Design the moving half of the joint that tilts a care robot's screen and sensor head; 500 a year. Datum: tilt axis, midway between the neck's cheeks, which are 81.9 mm apart. Right and forward are plus.

- Gear motor, 28 mm across, 47 long: output face at +30, 13 mm pilot, four M2.5 threads on a 22 mm circle.
- Bearing 10 x 15 x 4 at the right end.
- A plug for the left end, 29 mm across and 10 long, carries a friction ring and must not turn.
- A 4 mm stop pin runs in the right cheek's slot at 12.5 mm radius; with the screen upright it stands 8.0 mm behind the axis and 9.6 below. The screen tilts from 15° forward to 55° back.
- The screen's plate stands 38.5 mm forward, with M4 holes at ±33, 5 mm above and 6 below the axis.
- Leads up to 3.8 mm pass from neck to screen and should hardly move.

The joint shows through a window 46 mm high. A 35 N knock acts 244 mm above the axis.

Motor, bearing and plug must share one axis, and the screen hangs on the same piece, so I mill it whole from 6061 and paint it, since it shows.

The barrel is 32 mm across and 80 long, just under 1 mm from each cheek. Its 28.1 mm bore leaves 2 mm of wall round the motor. The right end is solid for 10 mm, which gives room for the bearing's seat, sunk motor screws and an 8.5 mm deep hole for the pin.

The arm reaches 38.5 mm forward, with four M4 threads 10 mm deep. The knock gives 35 x 0.244 = 8.5 N m, or 8,500/11/2 = 390 N on each of two screws.

The leads cross the axis itself, through an 11 mm hole at -22, between the motor's tail and the plug. A slot in the barrel's back lets them in at any tilt. A set screw, reached along the arm, locks the plug.

CAD program (FreeCAD, mm):

```python
"""Knuckle. The barrel holds the gear motor; the arm carries the screen, and the harness runs through both. X points forward, Y up, and Z right along the tilt axis."""

import math
import FreeCAD as App
import Part
from FreeCAD import Vector


def sin(degrees):
    return math.sin(math.radians(degrees))


def cos(degrees):
    return math.cos(math.radians(degrees))


def ring(radius, count, first=0):
    return [(radius * cos(first + 360 * k / count), radius * sin(first + 360 * k / count)) for k in range(count)]


def grid(wide, high, x=0, y=0):
    return [(x + a * wide / 2, y + b * high / 2) for b in (-1, 1) for a in (-1, 1)]


CLEAR = {2: 2.4, 2.5: 2.9, 3: 3.4, 4: 4.5, 5: 5.5, 8: 8.5}
C = 0.5
FINE_C = 0.3
PITCH = {2: 0.4, 2.5: 0.45, 3: 0.5, 4: 0.7, 5: 0.8, 8: 1.25}
BEARING_6700 = (10, 15, 4)
BARREL_R, BARREL_HALF, ARM_L, ARM_Y = 16, 40, 38.5, (-11, 10)
MOTOR_D = 28
MOTOR_FACE = 30
MOTOR_PILOT = 13
MOTOR_SCREWS = ring(11, 4)
ARM_SCREWS = grid(11, 66, -0.5)
CAP_D = 29
CAP_L = 10
MOTOR_BORE = MOTOR_D + 0.1
MOTOR_CBORE = (5, 4)
ARM_THREAD = 10
CAP_FACE = CAP_L - BARREL_HALF
LOCK_AT, LOCK_THREAD = (0, CAP_L / 2 - BARREL_HALF), 21  # the cap's set screw, reached along the arm
TILT_SEAT = BEARING_6700[1] - 0.012  # N7
WIRE_WAY, WIRE_WAY_D, WIRE_EXIT, WIRE_SLOT = -22, 11, 29, (-3, 10, 6)  # the slot in the barrel's back: floor, width, top
PIN_D = 4
PIN_R = 12.5
PIN_ANGLE = -130
PIN_HOLE = 8.5
PIN_BORE = PIN_D + 0.02  # F7
PIN_AT = (PIN_R * cos(PIN_ANGLE), PIN_R * sin(PIN_ANGLE))


def peg(spot, d, z0, z1):
    """A round of diameter d from z0 to z1."""
    return Part.makeCylinder(d / 2, abs(z1 - z0), Vector(spot[0], spot[1], z0), Vector(0, 0, z1 - z0))


def lead_in(spot, d, mouth, way, wide=C):
    """The chamfer at the mouth of a bore that runs on along way."""
    return Part.makeCone(d / 2 + wide, d / 2, wide, Vector(spot[0], spot[1], mouth), Vector(0, 0, way))


def block(x0, x1, y0, y1, z0, z1):
    return Part.makeBox(abs(x1 - x0), abs(y1 - y0), abs(z1 - z0), Vector(min(x0, x1), min(y0, y1), min(z0, z1)))


def drilled(spot, d, top, deep, point=0.18):
    """A blind hole from top, downward if deep is negative, that ends in the drill's point."""
    way = math.copysign(1, deep)
    tip = Part.makeCone(d / 2, 0, point * d, Vector(spot[0], spot[1], top + deep), Vector(0, 0, way))
    return peg(spot, d, top - way, top + deep).fuse(tip)


def threaded(spot, d, top, deep, point=0.3):
    """A blind metric thread; the tap drill goes three pitches further."""
    return peg(spot, d, top, top + deep).fuse(drilled(spot, d - PITCH[d], top, deep + math.copysign(3 * PITCH[d], deep), point))


def along_arm(shape):
    """Turns Z to X, X to Y and Y to Z."""
    return shape.transformed(App.Placement(Vector(), App.Rotation(Vector(1, 1, 1), 120)).toMatrix())


def knuckle_profile():
    """The barrel and the arm, seen along the tilt axis."""
    r = 8.5
    # the underside runs from the barrel up to a bend at x = 26
    slope = math.degrees(math.atan2(ARM_Y[0] + BARREL_R * cos(11), 26 - BARREL_R * sin(11)))
    leave = 2 * slope - 11  # where the underside leaves the barrel
    under = Vector(BARREL_R * sin(leave), -BARREL_R * cos(leave), 0)
    bend = Vector(26 + r * math.tan(math.radians(slope / 2)), ARM_Y[0] - r, 0)
    bend_start = bend + Vector(-r * sin(slope), r * cos(slope), 0)
    bend_mid = bend + Vector(-r * sin(slope / 2), r * cos(slope / 2), 0)
    bend_end = bend + Vector(0, r, 0)
    # the fillet between the arm's top and the barrel
    neck_y = ARM_Y[1] + r
    neck = Vector(math.sqrt((BARREL_R + r) ** 2 - neck_y ** 2), neck_y, 0)
    middle = (math.degrees(math.atan2(-neck.y, -neck.x)) - 90) / 2
    neck_start = neck + Vector(0, -r, 0)
    neck_mid = neck + Vector(r * cos(middle), r * sin(middle), 0)
    neck_end = neck * (BARREL_R / (BARREL_R + r))
    low, high = Vector(ARM_L, ARM_Y[0], 0), Vector(ARM_L, ARM_Y[1], 0)
    edges = [
        Part.LineSegment(under, bend_start),
        Part.Arc(bend_start, bend_mid, bend_end),
        Part.LineSegment(bend_end, low),
        Part.LineSegment(low, high),
        Part.LineSegment(high, neck_start),
        Part.Arc(neck_start, neck_mid, neck_end),
        Part.Arc(neck_end, Vector(-BARREL_R, 0, 0), under),
    ]
    return Part.Face(Part.Wire([e.toShape() for e in edges]))


floor, wide, top = WIRE_SLOT
profile = knuckle_profile()
profile.translate(Vector(0, 0, -BARREL_HALF))
knuckle = profile.extrude(Vector(0, 0, 2 * BARREL_HALF))
for bore in (
    peg((0, 0), CAP_D, -BARREL_HALF, CAP_FACE),
    peg((0, 0), MOTOR_BORE, CAP_FACE, MOTOR_FACE),
    peg((0, 0), MOTOR_PILOT + 0.1, MOTOR_FACE, BARREL_HALF),
    peg((0, 0), TILT_SEAT, BARREL_HALF - BEARING_6700[2], BARREL_HALF),
):
    knuckle = knuckle.cut(bore)
for spot in MOTOR_SCREWS:
    knuckle = knuckle.cut(peg(spot, CLEAR[2.5], BARREL_HALF, MOTOR_FACE))
    knuckle = knuckle.cut(peg(spot, MOTOR_CBORE[0], BARREL_HALF, BARREL_HALF - MOTOR_CBORE[1]))
knuckle = knuckle.cut(drilled(PIN_AT, PIN_BORE, BARREL_HALF, -PIN_HOLE))
for chamfer in (
    lead_in((0, 0), CAP_D, -BARREL_HALF, 1),
    lead_in((0, 0), MOTOR_BORE, CAP_FACE, 1, FINE_C),
    lead_in((0, 0), TILT_SEAT, BARREL_HALF, -1, FINE_C),
    lead_in(PIN_AT, PIN_BORE, BARREL_HALF, -1, FINE_C),
):
    knuckle = knuckle.cut(chamfer)
knuckle = knuckle.cut(along_arm(peg(LOCK_AT, 3, 0, LOCK_THREAD)))  # M3
knuckle = knuckle.cut(along_arm(peg(LOCK_AT, CLEAR[3], LOCK_THREAD, ARM_L)))
for spot in ARM_SCREWS:
    knuckle = knuckle.cut(along_arm(threaded(spot, 4, ARM_L, -ARM_THREAD, 0.18)))
knuckle = knuckle.cut(along_arm(peg((0, WIRE_WAY), WIRE_WAY_D, 0, ARM_L)))
knuckle = knuckle.cut(block(WIRE_EXIT, ARM_L, 0, ARM_Y[1], WIRE_WAY - WIRE_WAY_D / 2, WIRE_WAY + WIRE_WAY_D / 2))
slot = block(floor - BARREL_R, floor, top - 2 * BARREL_R, top, WIRE_WAY - wide / 2, WIRE_WAY + wide / 2)
slot = slot.makeFillet(3.2, [e for e in slot.Edges if e.BoundBox.XLength > BARREL_R / 2])
knuckle = knuckle.cut(slot)

result = knuckle.removeSplitter()
Part.show(result)
```
